A 24.5 kg drone lands on two skids, carried by two bow-shaped legs under its belly, one in front and one behind. Design the bow; 120 a year.

Datum: middle of the bow's top, on its centre line, mm.
- Clamped to the belly at x = ±110 by saddles 12 wide, bored 18.2 and bonded. They need a straight, undrilled bar.
- Each foot ends at x = ±419, 401 below the datum, pointing down and outward at 76 degrees to the ground. It is bonded 25 deep into a socket bored 18.2, so it is straight there.
- The skid's axis is at x = ±422.
- Landing at 1 m/s, level, with the rotors still carrying the weight: the bows must absorb it by bending and spring back. Stiffer bows pass more force to the body.
- A payload hangs between the feet. Low weight.

The bow is a spring, so I settle stiffness and stress together. Tube of 18 × 1 mm gives about 6.2 N/mm at each foot. Four feet stop 24.5 kg from 1 m/s with √(24,900 × 24.5) = 780 N, or 195 N each. At the clamp that is 195 × 312 / 215 = 283 MPa. 6061-T6 yields at about 240, so the tube is 7075-T6, which yields near 480.

That alloy is bent cold in its hard state, which limits the radius. Each side has two bends: 37 degrees at R200, then 39 degrees at R400. The tighter one stretches the outer wall by 18 / 400 = 4.5%, against about 7% that thin drawn tube can be trusted with.

The flat top is 234 mm long, so the saddles, which end 116 mm from the middle, just sit on straight tube. Below the bends, about 143 mm of straight leg leaves plenty for the socket. The bow is one piece from foot to foot, rolled and then anodised.

The part in CadQuery (millimetres):

```python
"""Arch."""

import math
import cadquery as cq

ARM_Z = 533
SHEET = 1.21
RING_T = 1.52
BRACKET_HALF = 55
POST_L = 40
RING_Z = -BRACKET_HALF - RING_T
FLOOR_Z = RING_Z - POST_L
HARD_POINT = FLOOR_Z - 2 * SHEET
LEG_D, LEG_WALL = 18, 1
ARCH_FLAT, ARCH_BENDS = 117, [(37, 200), (39, 400)]  # half the flat top; angle and radius of each bend, the first eased for the hard tube
SADDLE_T = 2
ARCH_Z = ARM_Z + HARD_POINT - SADDLE_T - LEG_D / 2
SLEEVE_D = 22
SKID_Z = SLEEVE_D / 2
TEE_SEAT = 11
LEG_ANGLE = sum(angle for angle, _ in ARCH_BENDS)
sin = lambda degrees: math.sin(math.radians(degrees))
cos = lambda degrees: math.cos(math.radians(degrees))
KNEE_Z = ARCH_Z - ARCH_BENDS[0][1] * (1 - cos(ARCH_BENDS[0][0])) - ARCH_BENDS[1][1] * (cos(ARCH_BENDS[0][0]) - cos(LEG_ANGLE))
SHIN = (KNEE_Z - SKID_Z) / sin(LEG_ANGLE) - TEE_SEAT

path = cq.Workplane("XZ").lineTo(ARCH_FLAT, 0)
slope = 0
for angle, radius in ARCH_BENDS:
    path = path.tangentArcPoint(
        (radius * (sin(slope + angle) - sin(slope)), radius * (cos(slope + angle) - cos(slope)))
    )
    slope += angle
path = path.polarLine(SHIN, -LEG_ANGLE).wire()

arch = (
    cq.Workplane("YZ")
    .circle(LEG_D / 2)
    .circle(LEG_D / 2 - LEG_WALL)
    .sweep(path)
    .mirror("YZ", union=True)
)

result = arch
```
